In a robot finger's joint one side of the link is driven, and the other side needs a free-turning support that also lets the finger's cable through on the axis. It runs in a ball bearing of 8 mm bore and 2.5 mm width, whose outer end lies 0.3 mm below the drive housing's face, and carries a link plate that seats 1.8 mm above that face in a 16 mm recess, with M1.6 screws on a 12 mm circle and two 2 mm pegs at 5.4 mm radius, 90° apart and midway between screws. The cable's plug, 4.2 × 1.2 mm, passes inside a nylon bush of 6 mm outside diameter and 4 mm length; the joint swings through 108°, the support takes about 50 N across its axis and no drive torque, and 800 are needed a year.

Everything here is round about one axis, so I turn it: a disc on a hollow journal.

The bush sets the bore at 6 mm and the bearing sets the journal at 8, which leaves a wall of 1 mm. Steel carries the 50 N there with ease. It also gives the M1.6 screws a sound thread in a disc only 1.6 mm thick, about four and a half turns.

The disc is 15.96 mm across, to centre the plate in its recess. A collar of 8.8 mm bears on the bearing's inner ring alone and holds the disc 0.2 mm off the housing, so that nothing rubs.

Four threads lie on the 12 mm circle, and the two peg holes are reamed. The pegs keep the plate from shifting, and the screws only clamp. Free-cutting steel suits so many small holes; it is blackened against rust.

The part in CadQuery (millimetres):

```python
"""Idler. Z is the joint's axis and points out of the drive housing, whose face lies at z = 12.25."""

from math import cos, radians, sin
import cadquery as cq

LEAD_IN = 0.3
FACE = 12.25
HORN_D, HORN_IN, HORN_OUT, HORN_PCD = 16, 12.45, 14.05, 12
HORN_PEG_D, HORN_PEG_R = 2, 5.4            # the link plate's two pegs stand in reamed holes of the disc, and keep the plate from shifting
TIP_RELIEF = 0.3
MF128 = (8, 12, 2.5, 13.6, 0.6)
LINER = (6, 5.6, 4)
JOURNAL_PRESS = 0.004


def polar(origin, length, angle):
    return (origin[0] + length * cos(radians(angle)), origin[1] + length * sin(radians(angle)))


HORN_PEGS = [polar((0, 0), HORN_PEG_R, angle) for angle in (135, 225)]


def level(z):
    return cq.Workplane("XY", origin=(0, 0, z))


def turned(*profile):
    """A body of revolution about Z through (radius, z)."""
    return cq.Workplane("XZ").polyline(profile).close().revolve(360, (0, 0), (0, 1))


def journal_r(bearing):
    return (bearing[0] + JOURNAL_PRESS) / 2


def hub_profile(bearing, outer, hole, sunk=0):
    """A disc on a journal; by its hole the harness passes on the joint's axis."""
    r, journal, shoulder = HORN_D / 2 - 0.02, journal_r(bearing), FACE - sunk
    foot = shoulder - bearing[2]
    return [(hole / 2, foot), (journal - LEAD_IN, foot), (journal, foot + LEAD_IN), (journal, shoulder), (journal + 0.4, shoulder), (journal + 0.4, HORN_IN), (r, HORN_IN),
            (r, outer - LEAD_IN), (r - LEAD_IN, outer), (hole / 2, outer)]


IDLER_PROFILE = hub_profile(MF128, HORN_OUT, LINER[0], TIP_RELIEF)


def make_idler():
    depth = HORN_OUT - HORN_IN
    screws = level(HORN_IN).polarArray(HORN_PCD / 2, 0, 360, 4).circle(1.6 / 2).extrude(depth)
    pegs = level(HORN_IN).pushPoints(HORN_PEGS).circle(HORN_PEG_D / 2).extrude(depth)
    return turned(*IDLER_PROFILE).cut(screws).cut(pegs)


result = make_idler()
```
